A cabinet door of about 5 kg hangs on two of these, 420 mm apart; we need 2,000 a year. The leaf joins the body's sealing lip to a removable 5 mm hinge pin.

Take the pin's axis as datum, x towards the cabinet's outside, z towards the front. The lip's outer face is at x = -15.35 and its front edge at z = +6; a foam bead presses on that edge, so stay 1 mm behind it. The cabinet's front frame is at z = -11.5. Two M4 screws come through the lip from inside at z = -4, 18 mm apart, with nothing to hold a nut during fitting. The door's side wall has its inner face at x = +5.15 and ends at z = -8. It swings round the pin and must reach 120°. The upper leaf's end face carries the door's weight.

There is no door stay: allow for 20 N at the free edge, 393 mm from the pin, against the stop.

The stop load governs. With the door at its stop, the free edge is about 406 mm from the leaf's screw line: 20 N x 406 mm / 2 = 4.1 N·m on each leaf. I use 2 mm S355, 32 mm long. At the screw line the two 5.4 mm holes leave 21.2 mm of width, so the stress is 4,060 / (21.2 x 2² / 6) = 287 MPa against 355.

The leaf is laser cut, curled, bent, drilled and zinc plated. The holes take pressed-in clinch nuts, so the fitter only turns screws from inside.

The eye has a 5.1 mm bore and is 9.1 mm across, which leaves 0.6 mm to the door's side wall. Its foot lies flat on the lip and the front web ends at z = +4.55, 1.45 mm behind the sealing edge. The space between eye and foot lets the door's edge swing in behind the web. It meets the web at about 138°, and that is the stop.

The model, in FreeCAD:

```python
"""Hinge leaf."""

import math

import FreeCAD as App
import Part
from FreeCAD import Vector

WIDTH = 400
SHEET = 1.5  # also the inside radius of its bends
BODY_DEPTH = 178
RIM = 22
LIP_X = WIDTH / 2 - RIM
PIN_D = 5
PIN_PLAY = 0.3
LEAF_EYE = PIN_D + 0.1
LEAF_L = 32
LEAF_T = 2
KNUCKLE_T = 2.5
HINGE_X, HINGE_Z = WIDTH / 2 - SHEET - KNUCKLE_T - (PIN_D + PIN_PLAY) / 2, 189.5
LEAF_SCREW_Z, LEAF_SCREWS = 185.5, (-9, 9)
CLINCH_HOLE = 5.4


def point(x, z):
    """Point of the section, at the low y end of the leaf."""
    return Vector(x, -LEAF_L / 2, z)


def line(start, end):
    return Part.LineSegment(point(*start), point(*end)).toShape()


def arc(center, radius, start, end):
    """Arc of the section between two angles in degrees, from +x toward +z."""
    points = []
    for angle in (start, (start + end) / 2, end):
        a = math.radians(angle)
        points.append(point(center[0] + radius * math.cos(a), center[1] + radius * math.sin(a)))
    return Part.Arc(*points).toShape()


foot, front = LIP_X + LEAF_T / 2 - HINGE_X, (LEAF_EYE + LEAF_T) / 2
bottom = BODY_DEPTH + SHEET - HINGE_Z
outside, inside = foot - LEAF_T / 2, foot + LEAF_T / 2
eye_r = LEAF_EYE / 2
knuckle_r = eye_r + LEAF_T
bend = (inside + LEAF_T, eye_r - LEAF_T)  # inside radius LEAF_T

section = Part.Wire([
    line((outside, bottom), (outside, bend[1])),
    arc(bend, 2 * LEAF_T, 180, 90),
    line((bend[0], knuckle_r), (0, knuckle_r)),
    arc((0, 0), knuckle_r, 90, -180),
    line((-knuckle_r, 0), (-eye_r, 0)),
    arc((0, 0), eye_r, -180, 90),
    line((0, eye_r), (bend[0], eye_r)),
    arc(bend, LEAF_T, 90, 180),
    line((inside, bend[1]), (inside, bottom)),
    line((inside, bottom), (outside, bottom)),
])
leaf = Part.Face(section).extrude(Vector(0, LEAF_L, 0))

for y in LEAF_SCREWS:
    start = Vector(foot - LEAF_T, y, LEAF_SCREW_Z - HINGE_Z)
    leaf = leaf.cut(Part.makeCylinder(CLINCH_HOLE / 2, 2 * LEAF_T, start, Vector(1, 0, 0)))

result = leaf
Part.show(result)
```
